Design the link between shoulder and elbow of a 40 kg robot. Measure from the shoulder axis and the robot's middle plane: x forward, y left, z up along the link. Angles run from x toward z.

- Shoulder, z = 0: the reducer's output, 256 mm across, ends at y = −112, with sixteen M12 threads at 113 mm radius. Thirteen lie at 180° to 360° in 15° steps, three at 75°, 90° and 105°.
- Elbow, z = 1,095: a reducer case of 174 mm enters from the left. Its 218 mm flange meets the link at y = −120, with sixteen M8 threads at 98 mm radius. Thirteen lie at 0° to 180° in 15° steps, three at 250°, 270° and 290°. The case ends at y = −154, and the head of an M8 screw on its axis at y = −162. The reducer's oil is filled and drained through the link.
- All these screws go in from the right.
- Five lines of 8 to 14 mm must run protected from shoulder to elbow.
- A 68 mm conduit is held on the right side by two holders, each on two M8 threads 90 mm apart.
- Peak torque is 9,300 Nm at the shoulder and 3,060 Nm at the elbow, reversing.
- Just past the forward end of the shoulder's travel, a lug on the link's left side, near x = 97 and z = 200, lands on a polyurethane buffer on the frame. The link carries a buffer of its own in front, at z = 325, on one M6 screw.
- Four M8 threads on the right side, near the shoulder, take other equipment.
- Spray booth; 1,500 a year.

A closed hollow section suits a link that is bent and twisted at once, and its inside is the protected cable way. Ductile iron, sand cast round one long core, gives that in one piece. Two windows in the inner face, the open shoulder hub and an oval opening at each end carry the core; the lines use the ovals.

The section tapers toward the elbow, where the moment is smaller, and its wall is 9 mm. Counting only the front and rear walls, about 900 mm² each and 210 mm apart, the shoulder's peak gives 9,300 / 0.21 = 44 kN, or about 50 MPa. That is low for this iron, and leaves stiffness in hand.

Screw flanges are 28 mm thick at the shoulder and 20 mm at the elbow. Most shoulder screws lie outside the raised hub and are reached directly; the upper three are reached through the lower oval. Raised pads for the conduit holders keep milling to small faces.

The model, in CadQuery:

```python
"""Lower arm."""

import math
import cadquery as cq


class Pocket:
    def __init__(self, name, way, mouth, floor, outline, lead=0):
        self.name, self.way, self.mouth, self.floor, self.outline, self.lead = name, way, mouth, floor, outline, lead


class Holes:  # drill, tap, port; flat: a counterbore that rises from level
    def __init__(self, name, kind, way, level, spots, d, depth):
        self.name, self.kind, self.way, self.level, self.spots, self.d, self.depth = name, kind, way, level, spots, d, depth


PITCH = {3: 0.5, 4: 0.7, 5: 0.8, 6: 1, 8: 1.25, 10: 1.5, 12: 1.75, 16: 2}
PORT_PITCH = {10: 1, 16: 1.5}
TAP_DRILL = {3: 2.5, 4: 3.3, 5: 4.2, 6: 5, 8: 6.8, 10: 8.5, 12: 10.2, 16: 14}
CLEAR = {3: 3.4, 4: 4.5, 5: 5.5, 6: 6.6, 8: 9, 10: 11, 12: 13.5, 16: 18}
DRILL_POINT = 140
LEAD = 0.5  # lead-in chamfer of seats and shaft ends
STOCK = 3  # machining stock on castings
DRAFT = 1.5
PLANES = {"X": "YZ", "Y": "XZ", "Z": "XY"}


def polar(radius, angle, about=(0, 0)):
    return about[0] + radius * math.cos(math.radians(angle)), about[1] + radius * math.sin(math.radians(angle))


def circle_of(count, diameter, first=0, about=(0, 0)):
    return [polar(diameter / 2, first + 360 * k / count, about) for k in range(count)]


def disc(diameter, at=(0, 0)):
    return [(*at, diameter / 2)]


def oblong(u0, u1, v0, v1, r):
    return [(u1 - r, v0 + r, r), (u1 - r, v1 - r, r), (u0 + r, v1 - r, r), (u0 + r, v0 + r, r)]


def grown(outline, by):
    return [(u, v, r + by) for u, v, r in outline]


def sense(way):
    return -1 if way[0] == "-" else 1


def facing(name, way, level, outline):
    return Pocket(name, way, level + 3 * STOCK * sense(way), level, outline)


def seat(name, way, mouth, floor, diameter, at=(0, 0), lead=LEAD):
    return Pocket(name, way, mouth, floor, disc(diameter, at), lead)


def port(name, way, level, spots, depth, d=16, rise=20):
    """Spot faces and fine threads for DIN 908 plugs."""
    return [*(Pocket(name + " spot face", way, level + rise * sense(way), level, disc(d + 8, at)) for at in spots), Holes(name, "port", way, level, spots, d, depth)]


LOWER_ARM = 1095
REDUCER_2_CARRIER = 256
REDUCER_3_CASE = 174
CLAMP_SCREWS = [(0, -24), (0, 24)]
ARM_PARTING, ARM_WALL = -160, 9
ARM_ROWS = [(8, 133, -72, -250), (250, 129, -72, -243), (470, 122, -78, -235), (710, 113, -95, -229), (880, 107, -101, -224), (990, 106, -104, -217), (1078, 102, -108, -200)]  # z, half width, inner face, outer face
ARM_ENDS = [(ARM_PARTING, 10), (-60, 32), (-60, 1050), (ARM_PARTING, 1076), (-260, 1030), (-260, 32)]  # y, z
HUB_2_Y, HUB_3_Y, HUB_SEAT_Y, HEAD_FLOOR_Y = -112, -120, -140, -157
HEAD = (0, LOWER_ARM)
LOWER_HUB = [(0, -105), (135, -105), (138, ARM_PARTING), (137, -180), (131, -186), (97, -187), (89, -195), (84, -238), (74, -247), (0, -248)]
UPPER_HUB = [(0, -117), (109, -117), (111, ARM_PARTING), (107, -166), (82, -167), (70, -172), (60, -187), (0, -187)]
ARM_RELIEF_Y, ARM_RELIEFS = -110, [disc(356), [(55, 150, 18), (170, 120, 18), (170, 222, 18), (55, 224, 18)], [(-170, 120, 20), (-76, 150, 20), (-76, 228, 20), (-170, 228, 20)]]
GATE_PAD = -139  # the runner is cut off here
ARM_LUG = [(48, 190, 7), (88, 176, 7), (92, 212, 7), (52, 228, 7)]
WINDOWS_Z = (465, 708)
ARM_WINDOWS = [oblong(-32, 32, z - 45, z + 45, 26) for z in WINDOWS_Z]
ARM_OVALS = [[(-44, 108, 30), (44, 108, 30)], [(-30, 1016, 28), (30, 1016, 28)]]
ARM_HOLDER_Z, ARM_CLAMP_Z, ARM_CLAMP_Y = 16, WINDOWS_Z[1], -216  # the harness is held on the hub, goes in at the lower oval, and is held again between two ribs behind the upper window
ARM_HOLDER_TAPS = Holes("holder screws", "tap", "-Y", -245, [(s, ARM_HOLDER_Z) for _, s in CLAMP_SCREWS], 5, 11)
ARM_CLAMP_HOLES = Holes("harness clamp screws", "drill", "-Y", ARM_CLAMP_Y - 11, [(s, ARM_CLAMP_Z) for _, s in CLAMP_SCREWS], CLEAR[5], 13)
ARM_FLUTE = [(0, 240, 25), (0, 405, 25)]
CARRIER_2_SPOTS = [polar(113, a) for a in (*range(180, 361, 15), 75, 90, 105)]
CASE_3_SPOTS = [polar(98, a, HEAD) for a in (*range(0, 181, 15), 250, 270, 290)]
ARM_DAMPER = Holes("damper screw", "tap", "+X", 130, [(ARM_PARTING, 325)], 6, 16)
CLAMP_PADS = [Holes("clamp screws", "tap", "-Y", y, [(-45, z), (45, z)], 8, 18) for y, z in ((-238, 483), (-231, 792))]
ARM_PADS = Holes("equipment holes", "tap", "-Y", -247, [(-55, 215), (55, 215), (-27, 172), (27, 172)], 8, 16)
HEAD_PORTS = port("axis 3 oil", "-Y", -185, circle_of(2, 84, 0, HEAD), 26)  # fill and drain, with the lower arm level
LOWER_ARM_CUTS = [
    facing("shoulder face", "+Y", HUB_2_Y + 4, disc(290)),
    seat("carrier seat", "+Y", HUB_2_Y + 4, HUB_2_Y, REDUCER_2_CARRIER),
    Holes("carrier screws", "drill", "+Y", HUB_2_Y, CARRIER_2_SPOTS, CLEAR[12], 30),
    facing("elbow face", "+Y", HUB_3_Y, disc(228, HEAD)),
    seat("reducer 3 seat", "+Y", HUB_3_Y, HEAD_FLOOR_Y, REDUCER_3_CASE, HEAD, 1),
    seat("room for the centre screw", "+Y", HEAD_FLOOR_Y, HEAD_FLOOR_Y - 8, 30, HEAD, 0),
    Holes("reducer 3 screws", "drill", "+Y", HUB_3_Y, CASE_3_SPOTS, CLEAR[8], 22),
    Holes("carrier screw seats", "flat", "-Y", HUB_SEAT_Y, CARRIER_2_SPOTS, 20, 115),
    Holes("reducer 3 screw seats", "flat", "-Y", HUB_SEAT_Y, CASE_3_SPOTS, 15, 85),
    *(facing("pad", "-Y", pads.level, disc(32, at)) for pads in (ARM_PADS, *CLAMP_PADS) for at in pads.spots),
    ARM_PADS,
    *CLAMP_PADS,
    *HEAD_PORTS,
    facing("holder pad", "-Y", ARM_HOLDER_TAPS.level, oblong(-38, 38, ARM_HOLDER_Z - 19, ARM_HOLDER_Z + 19, 11)),
    ARM_HOLDER_TAPS,
    Holes("clamp screw seats", "flat", "-Y", ARM_CLAMP_HOLES.level, ARM_CLAMP_HOLES.spots, 15, 6),
    ARM_CLAMP_HOLES,
    facing("damper pad", "+X", ARM_DAMPER.level, oblong(-195, -125, 285, 365, 11)),
    ARM_DAMPER,
]


def point(way, u, v, w):
    return cq.Vector(*{"X": (w, u, v), "Y": (u, w, v), "Z": (u, v, w)}[way[-1]])


def corner_arcs(outline):
    """For each corner disc: the angles at which the band meets it and leaves it."""
    leaves = []
    for (u, v, r), (s, t, q) in zip(outline, outline[1:] + outline[:1]):
        leaves.append(math.degrees(math.atan2(t - v, s - u) - math.acos((r - q) / math.hypot(s - u, t - v))))
    return [(leaves[k - 1], leaves[k - 1] + (leaves[k] - leaves[k - 1]) % 360) for k in range(len(outline))]


def sketch_of(outline, way="Z", level=0):
    """The closed wire of an outline."""
    sketch = cq.Workplane(PLANES[way[-1]], origin=point(way, 0, 0, level))
    if len(outline) == 1:
        u, v, r = outline[0]
        return sketch.moveTo(u, v).circle(r)
    for k, ((u, v, r), (start, end)) in enumerate(zip(outline, corner_arcs(outline))):
        first, middle, last = [polar(r, a, (u, v)) for a in (start, (start + end) / 2, end)]
        sketch = sketch.lineTo(*first) if k else sketch.moveTo(*first)
        sketch = sketch.threePointArc(middle, last)
    return sketch.close()


def prism(outline, way, start, end):
    along = -1 if way[-1] == "Y" else 1  # the XZ plane looks toward -Y
    return sketch_of(outline, way, start).extrude(along * (end - start))


def turned(profile, way="Z", at=(0, 0)):
    """Revolves a profile of (radius, level) about an axis through at."""
    out, axis = point(way, 0, -1, 0), point(way, 0, 0, 1)
    plane = cq.Plane(point(way, *at, 0), out, out.cross(axis))
    return cq.Workplane(plane).polyline(profile).close().revolve(360, (0, 0), (0, 1))


def lofted(rows, way, ruled=True):
    return cq.Workplane(obj=cq.Solid.makeLoft([sketch_of(outline, way, level).val() for level, outline in rows], ruled))


def drafted(outline, way, parting, *ends, edge=0):
    """A boss that is widest at the parting and leans in toward each end, where its edge is rounded off."""
    rows = [(parting, outline)]
    for end in ends:
        lean, back = abs(end - parting) * math.tan(math.radians(DRAFT)), math.copysign(edge, parting - end)
        for angle in (0, 30, 60, 90) if edge else (90,):
            across, along = polar(1, angle)
            rows.append((end + back * (1 - along), grown(outline, -lean - edge * (1 - across))))
    return lofted(sorted(rows), way)


def eased(rows, count=16):
    """Rows at even steps, on curves that pass through the given ones and never overshoot them."""
    rates = [[(v - u) / (b[0] - a[0]) for u, v in zip(a, b)] for a, b in zip(rows, rows[1:])]
    slopes = [rates[0], *([2 * p * q / (p + q) if p * q > 0 else 0 for p, q in zip(a, b)] for a, b in zip(rates, rates[1:])), rates[-1]]
    out = []
    for i in range(count):
        s = rows[0][0] + i * (rows[-1][0] - rows[0][0]) / (count - 1)
        k = min(sum(r[0] <= s for r in rows), len(rows) - 1) - 1
        h = rows[k + 1][0] - rows[k][0]
        t = (s - rows[k][0]) / h
        out.append([(1 + 2 * t) * (1 - t) ** 2 * a + t * (1 - t) ** 2 * h * p + t * t * (3 - 2 * t) * b + t * t * (t - 1) * h * q for a, b, p, q in zip(rows[k], rows[k + 1], slopes[k], slopes[k + 1])])
    return out


def pitch_of(holes):
    return (PORT_PITCH if holes.kind == "port" else PITCH)[holes.d]


def hole_sizes(holes):
    """Drill diameter, drilled depth, and the depth that is tapped."""
    if holes.kind == "tap":
        return TAP_DRILL[holes.d], holes.depth + 3 * pitch_of(holes), holes.depth
    if holes.kind == "port":
        return holes.d - pitch_of(holes), holes.depth + 4, min(holes.depth, round(1.6 * holes.d))
    return holes.d, holes.depth, 0


def cutter_of(cut):
    """The room that one machined feature takes out."""
    s = sense(cut.way)
    if isinstance(cut, Pocket) and cut.lead:
        u, v, r = cut.outline[0]
        room = turned([(0, cut.floor), (r, cut.floor), (r, cut.mouth - s * cut.lead), (r + cut.lead + 0.2, cut.mouth + s * 0.2), (0, cut.mouth + s * 0.2)], cut.way, (u, v))
    elif isinstance(cut, Pocket):
        room = prism(cut.outline, cut.way, cut.floor, cut.mouth + s * 0.1)
    elif cut.kind == "flat":
        room = prism(disc(cut.d), cut.way, cut.level, cut.level + s * cut.depth)
    else:
        drill, deep, sized = hole_sizes(cut)
        tip = deep + drill / 2 / math.tan(math.radians(DRILL_POINT / 2))
        wall = [(cut.d / 2, -0.1), (cut.d / 2, sized), (drill / 2, sized)] if sized else [(drill / 2, -0.1)]
        room = turned([(r, cut.level - s * w) for r, w in [(0, -0.1), *wall, (drill / 2, deep), (0, tip)]], cut.way)
    spots = cut.spots if isinstance(cut, Holes) else [(0, 0)]
    return [room.translate(point(cut.way, *at, 0)).solids().val() for at in spots]


def machine(piece, cuts):
    """Takes faces, seats and holes out of the piece."""
    for kind in (Pocket, Holes):
        rooms = [room for cut in cuts if isinstance(cut, kind) for room in cutter_of(cut)]
        piece = piece.cut(cq.Workplane().newObject(rooms))
    return piece


def block(x0, x1, y0, y1, z0, z1):
    return cq.Workplane(origin=(x0, y0, z0)).box(x1 - x0, y1 - y0, z1 - z0, centered=False)


def arm_section(half, inner, outer):
    side = [(half - 52, outer + 22, 22), (half - 20, ARM_PARTING, 20), (half - 43, inner - 34, 34)]
    return side + [(-x, y, r) for x, y, r in side[::-1]]


def lower_arm_skin():
    skin = lofted([(row[0], arm_section(*row[1:])) for row in eased(ARM_ROWS)], "Z", ruled=False)
    skin = skin.intersect(cq.Workplane("YZ", origin=(-150, 0, 0)).polyline(ARM_ENDS).close().extrude(300))
    for outline in ARM_RELIEFS:
        skin = skin.cut(lofted([(ARM_RELIEF_Y, outline), (-60, grown(outline, 5))], "Y"))
    skin = (
        skin.cut(turned([(0, HUB_3_Y - 2), (116, HUB_3_Y - 2), (130, -95), (0, -95)], "Y", HEAD))
        .union(turned(LOWER_HUB, "Y"))
        .union(turned(UPPER_HUB, "Y", HEAD))
        .union(drafted(oblong(-23, 23, GATE_PAD, -120, 3), "Y", ARM_PARTING, ARM_PARTING - 15, ARM_PARTING + 15))
        .union(drafted(ARM_LUG, "Y", ARM_RELIEF_Y - 4, -76, edge=3))
        .union(drafted(oblong(110, ARM_DAMPER.level + STOCK, 294, 356, 5), "Y", ARM_PARTING, ARM_PARTING - 24, ARM_PARTING + 24))
        .cut(lofted([(-250, grown(ARM_FLUTE, 6)), (-235.5, ARM_FLUTE)], "Y"))
    )
    for pads in (ARM_PADS, *CLAMP_PADS):
        for at in pads.spots:
            skin = skin.union(drafted(disc(24, at), "Y", pads.level + 10, pads.level - 2))
    return skin


def lower_arm_room():
    room = lofted([(row[0], grown(arm_section(*row[1:]), -ARM_WALL)) for row in eased(ARM_ROWS)], "Z", ruled=False)
    room = room.intersect(block(-150, 150, -260, -60, 42, 1040))
    for outline in ARM_RELIEFS:
        room = room.cut(prism(grown(outline, ARM_WALL + 4), "Y", ARM_RELIEF_Y - ARM_WALL, -60))
    room = (
        room.cut(prism(disc(272), "Y", HUB_SEAT_Y - STOCK, -60))
        .cut(prism(disc(270, HEAD), "Y", HUB_SEAT_Y - STOCK, -60))
        .cut(prism(disc(REDUCER_3_CASE + 2 * ARM_WALL, HEAD), "Y", HEAD_FLOOR_Y - 8, -60))
        .cut(prism(oblong(-34, 34, ARM_CLAMP_Z - 21, ARM_CLAMP_Z + 21, 5), "Y", -235, ARM_CLAMP_Y))
    )
    for s in (1, -1):
        room = room.cut(prism(oblong(-26, 26, *sorted((ARM_CLAMP_Z + s * 13, ARM_CLAMP_Z + s * 19)), 2), "Y", -235, ARM_CLAMP_Y + 3))
    room = room.cut(lofted([(-250, grown(ARM_FLUTE, 22)), (-226, grown(ARM_FLUTE, 2))], "Y"))
    room = room.union(turned([(0, -100), (82, -100), (80, -180), (74, -232), (68, -237), (0, -237)], "Y"))
    for outline in ARM_WINDOWS:
        room = room.union(prism(outline, "Y", -130, -66))
    for outline in ARM_OVALS:
        room = room.union(prism(outline, "Y", -180, -256))
    return room


skin = lower_arm_skin()
room = lower_arm_room()
cuts = LOWER_ARM_CUTS

result = machine(skin.cut(room), cuts)
```
